On top of a palletizing arm's hollow outer link, a small circuit board and an air outlet serve the gripper. Design the piece that carries them and closes the opening beneath. 200 a year.

Datum: the middle of the milled seat; x runs along the link.

- The seat is flat for at least 70 mm across. Along the link it is free from x = -42 to x = 55.
- The opening is 40 mm across, centred at x = 19. Air hose and cable come up through it.
- The seat's wall is 8 mm of cast aluminium.
- Board: 46 x 34 mm, on 3 mm spacers, with four 3.2 mm holes on 38 x 26 mm.
- Air union: M14x1, with a 17 mm hexagon above.
- Cable gland: M12x1.5, with a 15 mm hexagon, screwed in from below.
- Board and fittings should be wired before they go on the link.

Everything has to come off as one wired unit, so all parts are held by threads in a single plate: 4 mm S235, laser cut, tapped and powder coated. It measures 80 x 58 mm, covers the opening and stays 2 mm inside the seat's free end. Four M4 screws on 68 x 46 mm hold it down, with their heads outside the board's edges.

Both fittings must lie over the opening. They stand side by side at x = 23, 19 mm apart. The gland's hexagon then just stays within the 40 mm circle, and clears the union's thread below the plate.

That pushes the board the other way. Its centre is at x = -11, so its edge ends at x = 12, just short of the union's hexagon. Four M3 threads take the board's screws through the spacers. At 4 mm the sheet gives the M14x1 union four turns of thread, without welded nuts.

The part in build123d (millimetres):

```python
"""Board plate."""

from typing import NamedTuple
from build123d import *

BOARD_PLATE_L = 80
BOARD_PLATE_W = 58
BOARD_PLATE_T = 4
BOARD_PLATE_PITCH = (68, 46)
PCB_X = -11
PCB_PITCH = (38, 26)
AIR_SPOT = (23, -9)
TOOL_CABLE_SPOT = (23, 10)
DOWN = (0, 0, -1)
PITCH = {3: 0.5, 4: 0.7, 5: 0.8, 6: 1, 8: 1.25, 10: 1.5, 12: 1.75, 16: 2}
CLEAR = {3: 3.4, 4: 4.5, 5: 5.5, 6: 6.6, 8: 9, 10: 11, 12: 13.5, 16: 17.5}
COUNTERBORE = {5: 10, 6: 11, 8: 15, 10: 18}
DRILL_POINT = 0.3  # of the diameter


class Holes(NamedTuple):
    """Like holes that enter at the spots and run one way."""

    spots: list
    way: tuple
    d: float
    depth: float
    blind: bool = False
    thread: float = 0
    thread_depth: float = 0
    pitch: float = 0
    head: float = 0
    sunk: float = 0
    reamed: bool = False
    lead: float = 0


def clearance(m, spots, way, depth, sunk=0):
    return Holes(spots, way, CLEAR[m], depth, head=COUNTERBORE[m] if sunk else 0, sunk=sunk)


def tapped(m, spots, way, depth, blind=False, pitch=None):
    pitch = pitch or PITCH[m]
    return Holes(spots, way, round(m - pitch + 0.01, 1), depth + 3 * pitch * blind, blind, m, depth, pitch)


def corners(pitch, z, x=0.0):
    return [(x + a * pitch[0] / 2, b * pitch[1] / 2, z) for a in (-1, 1) for b in (-1, 1)]


def level(spots, z):
    return [(x, y, z) for x, y, _ in spots]


def drill(sets):
    """Cuts sets of holes into the part being built."""
    for h in sets:
        start = 0 if h.blind else -0.5
        bits = [(h.d, start, h.depth - start)]
        bits += [(h.thread, start, h.thread_depth - start)] * bool(h.thread) + [(h.head, start, h.sunk)] * bool(h.sunk)
        bit = Solid.make_cylinder(h.d / 2, h.depth - 2 * start, Plane.XY.offset(start))
        for d, a, b in bits[1:]:
            bit = bit.fuse(Solid.make_cylinder(d / 2, b - a, Plane.XY.offset(a)))
        if h.blind:
            bit = bit.fuse(Solid.make_cone(h.d / 2, 0, DRILL_POINT * h.d, Plane.XY.offset(h.depth)))
        if h.lead:
            bit = bit.fuse(Solid.make_cone(h.d / 2 + h.lead, h.d / 2, h.lead))
        add([bit.solid().moved(Location(Plane(spot, z_dir=h.way))) for spot in h.spots], mode=Mode.SUBTRACT)


BOARD_PLATE_HOLES = clearance(4, corners(BOARD_PLATE_PITCH, BOARD_PLATE_T), DOWN, BOARD_PLATE_T)
BOARD_PLATE_TAPS = [tapped(m, level(spots, BOARD_PLATE_T), DOWN, BOARD_PLATE_T, pitch=pitch) for m, spots, pitch in ((3, corners(PCB_PITCH, 0, PCB_X), None), (14, [(*AIR_SPOT, 0)], 1), (12, [(*TOOL_CABLE_SPOT, 0)], 1.5))]
width = BOARD_PLATE_L
height = BOARD_PLATE_W
thickness = BOARD_PLATE_T
corner = 5
holes = [BOARD_PLATE_HOLES, *BOARD_PLATE_TAPS]

with BuildPart() as flat:
    with BuildSketch():
        RectangleRounded(width, height, corner)
    extrude(amount=thickness)
    drill(holes)

result = flat.part
```
